Hire staff take this cover off to check the batteries and vacuum pumps of a glass lifter, often in the rain and alone.

What it must do:

- Close the left side between a fixed hood panel that ends at x = 520 and a sloping rear end, from (1140, 157) to (1249, 547). Coordinates are (x, z) from the floor under the front axle, x to the rear.
- Stop below a lid whose skirt ends at z = 548.
- Lie flat on a steel frame with M6 threads at (540, 180), (540, 525), (1122, 180), (1190, 400) and (1220, 525). The frame is open from x = 557 to 1085 and z = 200 to 508, except in the upper rear corner, behind x = 985 and above z = 450.
- Vent at least 30 cm² without letting rain in.
- Weigh no more than 6 kg.

Yearly number: 200, made without special dies.

A flat sheet is enough here, since the frame behind supports it along all four sides. In 2 mm DC01 it weighs about 4.1 kg (0.263 m² × 2 mm), so one person lifts it off after undoing five screws. There are no folds or hinges.

The outline leaves 1 mm to the hood panel and to the lid's skirt, and the rear edge follows the slope. The five holes are 6.6 mm for M6, which lets the door settle in its gaps.

A turret press punches the blank and presses the louvres with standard tools. Eighteen louvres, 64 long, stand in three columns of six over the frame's opening. They bulge 6 mm outward and open downward, so water runs past. Each leaves a gap of about 56 × 4 mm, together 40 cm².

The model, in build123d:

```python
"""Left door."""

from build123d import *

SHEET = 2
CLEAR = {3: 3.2, 4: 4.5, 5: 5.5, 6: 6.6, 8: 9, 10: 11, 12: 13.5, 16: 17.5}
HOOD_SEAM_X = 520
HOOD_END_X = 1255
HOOD_BOTTOM, LID_BOTTOM, DOOR_FOOT_X, SEAM = 157, 548, 1140, 1
LOUVRE_W, LOUVRE_H, LOUVRE_Z, LOUVRE_PITCH, LOUVRE_ROWS = 14, 6, 278, 25, 6
DOOR_LOUVRES = (64, (598, 701, 804))
DOOR_SCREWS = [(540, 180), (540, 525), (1122, 180), (1190, 400), (1220, 525)]


def outline(*corners):
    """A face through corners (u, v), or (u, v, radius) where the corner is rounded."""
    face = Face(Wire.make_polygon([(u, v, 0) for u, v, *_ in corners]))
    for u, v, *radius in corners:
        if radius:
            face = face.fillet_2d(radius[0], [face.vertices().sort_by_distance((u, v, 0))[0]])
    return face if face.normal_at().Z > 0 else -face


def holes(d, *places):
    """Round holes in the sketch that is being drawn."""
    with Locations(*places):
        Circle(d / 2, mode=Mode.SUBTRACT)


def louvre_places(columns):
    return [(x, LOUVRE_Z + k * LOUVRE_PITCH) for x in columns for k in range(LOUVRE_ROWS)]


def louvres(length, columns):
    """Pressed outward from a sheet that lies on Plane.XZ, and open below."""
    a, b, h = length / 2, LOUVRE_W / 2, LOUVRE_H
    roof = Solid.extrude(Plane.YZ.offset(-a) * outline((-b, 0), (b, 0), (-b, h)), (length, 0, 0))
    hips = Solid.make_loft([Wire.make_polygon([(-a + k, -b, k), (a - k, -b, k), (a - k, b, k), (-a + k, b, k)]) for k in (0, h)], ruled=True)
    form = (roof & hips).solids()[0]
    add([Plane.XZ * Pos(x, z, SHEET) * form for x, z in louvre_places(columns)])
    add([Plane.XZ * Pos(x, z, 0) * form for x, z in louvre_places(columns)], mode=Mode.SUBTRACT)


def door_outline():
    top = LID_BOTTOM - SEAM
    return outline((HOOD_SEAM_X + SEAM, HOOD_BOTTOM), (DOOR_FOOT_X, HOOD_BOTTOM), (HOOD_END_X - 6, top), (HOOD_SEAM_X + SEAM, top))


shape = door_outline()
screws = DOOR_SCREWS
vents = DOOR_LOUVRES
side = -1

with BuildPart() as p:
    with BuildSketch(Plane.XZ):
        add(shape)
        holes(CLEAR[6], *screws)
    extrude(amount=SHEET)
    louvres(*vents)
    if side > 0:
        mirror(about=Plane.XZ, mode=Mode.REPLACE)

result = p.part
```
